On the outside of each robot shin a crank swings in plain view, with its fixing screws open to dirt. Cover its face.

- Datum: the crank's axis on its outer face.
- The face is a taut outline round two circles: 19 mm radius at the axis and 8 mm radius at the rod's pin, 45 mm away.
- Six screw heads on a 29 mm circle lie 2.5 mm below the face.
- A 10 mm bore on the axis is free for 11 mm from the face.
- A 3 mm hole, 14.5 mm from the axis toward the pin, is also free for 11 mm.
- The screw at the pin ends flush with the face.
- The cover carries no load, but must not turn or work loose as the crank swings, and must come off for service.
- 400 a year.

The six heads lie below the face and the pin's screw ends flush with it, so a flat plate 1.5 mm thick covers everything. It follows the crank's outline 0.5 mm inside its edge, so a small misplacement does not overhang. The pegs' play would let the tip stray 0.7 mm to the side, so it is centred by eye before the adhesive sets. The outer edge has a 0.7 mm chamfer.

The crank's two open holes locate it. A hollow peg, 9.65 mm across and 8 mm long, enters the axis bore with 0.35 mm of play. A second peg, 2.8 mm across and 4 mm long, enters the small hole and keeps the cap from turning. Both stay within the free 11 mm. The play suits a printed surface, and elastic adhesive under the plate holds the cap on. It is laid 0.5 mm thick, as the pin's screw may be up to 0.35 mm over length and stand proud. For service it is prised off and stuck on again.

It is printed from PA12 powder. Plate and pegs come out as one piece, and a part this small and unloaded does not deserve a mould at 400 a year.

CAD program (CadQuery, mm):

```python
"""Crank cap. Stuck on the outer crank; two pegs locate it. The crank's outer face lies at z = 13.5, and the rod's pin toward +x."""

import math
import cadquery as cq

CRANK_R = 45
CAP_PLAY = 0.35  # of a printed cap's spigot
LEAD = 0.4  # lead-in chamfers
DOWEL_D = 3
OUTPUT_CIRCLE = 29
PILOT = 10
CRANK_T = 13.5
HUB_R, PIN_R = 18.5, 7.5


def polar(r, angle, centre=(0, 0)):
    return centre[0] + r * math.cos(math.radians(angle)), centre[1] + r * math.sin(math.radians(angle))


# plate drawn taut round the hub and the pin
tangent = math.degrees(math.acos((HUB_R - PIN_R) / CRANK_R))
cap = (
    cq.Workplane("XY", origin=(0, 0, CRANK_T))
    .moveTo(*polar(HUB_R, tangent))
    .threePointArc((-HUB_R, 0), polar(HUB_R, -tangent))
    .lineTo(*polar(PIN_R, -tangent, (CRANK_R, 0)))
    .threePointArc((CRANK_R + PIN_R, 0), polar(PIN_R, tangent, (CRANK_R, 0)))
    .close()
    .extrude(1.5)
    .faces(">Z")
    .edges()
    .chamfer(0.7)
)

# hollow spigot
spigot = (
    cq.Workplane("XY", origin=(0, 0, CRANK_T))
    .circle((PILOT - CAP_PLAY) / 2)
    .circle(6 / 2)
    .extrude(-8)
    .faces("<Z")
    .edges(cq.selectors.RadiusNthSelector(-1))
    .chamfer(LEAD)
)

# dowel peg
peg = (
    cq.Workplane("XY", origin=(OUTPUT_CIRCLE / 2, 0, CRANK_T))
    .circle((DOWEL_D - 0.2) / 2)
    .extrude(-4)
)

result = cap.union(spigot).union(peg)
```
